Where a robot joint turns, a narrow seam is left between housing and link. I need the coloured part that covers it on the housing side.

Measure from the joint plane along the axis. The housing's neck is 169 mm across; it ends at 5 mm and meets a shoulder at 10 mm, where the casting is 174 mm across. Facing it is a ring on the link, 175 mm across, whose top is at 2.5 mm and which turns at up to 130°/s. A rubber seal, no wider than the neck, fills the space between neck and ring and must stay covered.

People may touch the seam, so nothing may pinch or cut. The turning ring has a fine dot; your part needs its partner, to show the joint's mid-travel. There is no load beyond handling. Splashes and dust, 0 to 40 °C. Make 800 a year.

This is a thin round cover with no load, so I turn it from 6061-T6 tube, part it off, mark it and powder coat it with the bore masked.

It runs from 3 to 10 mm. The back rests against the housing's shoulder, and the front stops 0.5 mm short of the turning ring: clear of rubbing, too narrow for a fingertip. The front 2 mm overhang the neck and hide the seal.

The bore is 169.12 mm, which leaves 0.06 mm all round for adhesive on the 169 mm neck. It stays bare, because a powder coat is 0.06 to 0.1 mm thick and would fill that gap. No screw would fit well in a wall of 2.7 mm, and none is needed. The outside is 174.6 mm, between the casting's 174 and the turning ring's 175. Both outer edges have a 0.4 mm chamfer, so a hand feels no sharp corner.

A dot 1 mm wide and 0.7 mm deep at its tip sits midway along the outside. The ring is turned to its angle before the adhesive sets.

The part in OpenSCAD (millimetres):

```openscad
// Seam ring 40.

$fn = 360;

PLAY = 0.12;
skin = 174;
seam = 10;
bright = 2.5;
RING_WALL = 2.5;

bore = skin - 2 * RING_WALL + PLAY;
d = skin + 0.6;
z0 = bright + 0.5;
corner = 0.4;

mark = 1;
mark_depth = 0.4;
eps = 0.01;

// The blue ring that is bonded to a housing's neck; it runs 0.5 clear of the bright ring.
module seam_ring() {
    rotate_extrude()
        polygon([
            [bore / 2, z0],
            [d / 2 - corner, z0],
            [d / 2, z0 + corner],
            [d / 2, seam - corner],
            [d / 2 - corner, seam],
            [bore / 2 + corner, seam],
            [bore / 2, seam - corner]
        ]);
}

// A fine dot on each ring of a seam; the two meet in the middle of the joint's range
module ring_mark() {
    translate([d / 2, 0, (z0 + seam) / 2])
        rotate([0, 90, 0])
            rotate_extrude($fn = 96)
                polygon([
                    [0, eps],
                    [0, -mark_depth - 0.3 * mark],
                    [mark / 2, -mark_depth],
                    [mark / 2, eps]
                ]);
}

difference() {
    seam_ring();
    ring_mark();
}
```
